This layer fills the space between the solar cells and the plastic backsheet of a panel, and bonds them for 25 years at -40 to 85 °C. The stack is laminated under vacuum at 145 °C and trimmed to the glass, 2166 x 1297 mm.

Datum is the panel's centre and the cells' mid-plane. Twelve strings of cells, each 210 x 1056.3 x 0.18 mm, lie in six columns at 212 mm pitch and two rows 17 mm apart. Behind them, wires stand 0.14 mm proud of the cells. Ribbons between and beyond the strings reach 0.31 mm behind the mid-plane.

At x = -424, 0 and 424 mm on the centreline, two copper tails, 8 x 0.4 mm, pass rearward, 3.2 mm either side of the point. Light that falls between the cells should be thrown back. 500,000 a year.

The layer has to melt, flow round the circuit and stay elastic, so it is an EVA film, classed as a rubber. It is white, to send light from the gaps back towards the glass. It is cut oversize from the roll, and the surplus is trimmed after lamination.

Over the cells it is 0.45 mm thick, which leaves 0.31 mm behind the wires. Between and around the strings it flows 0.09 mm deeper, to the cells' mid-plane, and meets the film in front. It is 0.54 mm thick there, with 0.23 mm left behind the ribbons, its thinnest cover.

Three openings of 9 x 11 mm let the tails through with about 1 mm to spare. Their corners are rounded to 2 mm, so that the soft film does not tear from them when it is laid.

The part in OpenSCAD (millimetres):

```openscad
// Rear film.

$fn = 96;

WIDTH = 1303;
HEIGHT = 2172;
INSET = 3;  // of its edge from the frame's outside
PANE_W = WIDTH - 2 * INSET;
PANE_H = HEIGHT - 2 * INSET;
FILM_T = 0.45;
CELL_T = 0.18;
LAYER_T = FILM_T + CELL_T / 2;  // a film with the circuit sunk into it
EXIT_W = 9;  // openings for the ribbons' tails
EXIT_H = 11;
EXIT_R = 2;
COLUMNS = 6;
ROWS = 10;
CELL_W = 210;
CELL_H = 105;
CELL_GAP = 0.7;
STRING_GAP = 2;
CENTRE_GAP = 17;  // centre strip and end margins are as wide as standard cells leave them
ROW_PITCH = CELL_H + CELL_GAP;
COLUMN_PITCH = CELL_W + STRING_GAP;
STRING_L = ROWS * ROW_PITCH - CELL_GAP;
PAIR_X = [for (i = [-1:1]) i * 2 * COLUMN_PITCH];  // one box and one diode to each pair of columns
eps = 0.01;

module rounded_rectangle(w, h, r) {
    offset(r = r)
        square([w - 2 * r, h - 2 * r], center = true);
}

module sheet(thickness, exits = []) {
    linear_extrude(height = thickness)
        difference() {
            square([PANE_W, PANE_H], center = true);
            for (x = exits)
                translate([x, 0])
                    rounded_rectangle(EXIT_W, EXIT_H, EXIT_R);
        }
}

module strings(thickness) {
    for (i = [0:COLUMNS - 1], j = [-1, 1])
        translate([(i - (COLUMNS - 1) / 2) * COLUMN_PITCH, j * (CENTRE_GAP + STRING_L) / 2, 0])
            linear_extrude(height = thickness)
                square([CELL_W, STRING_L], center = true);
}

difference() {
    sheet(LAYER_T, PAIR_X);
    translate([0, 0, -eps])
        strings(CELL_T / 2 + eps);
}
```
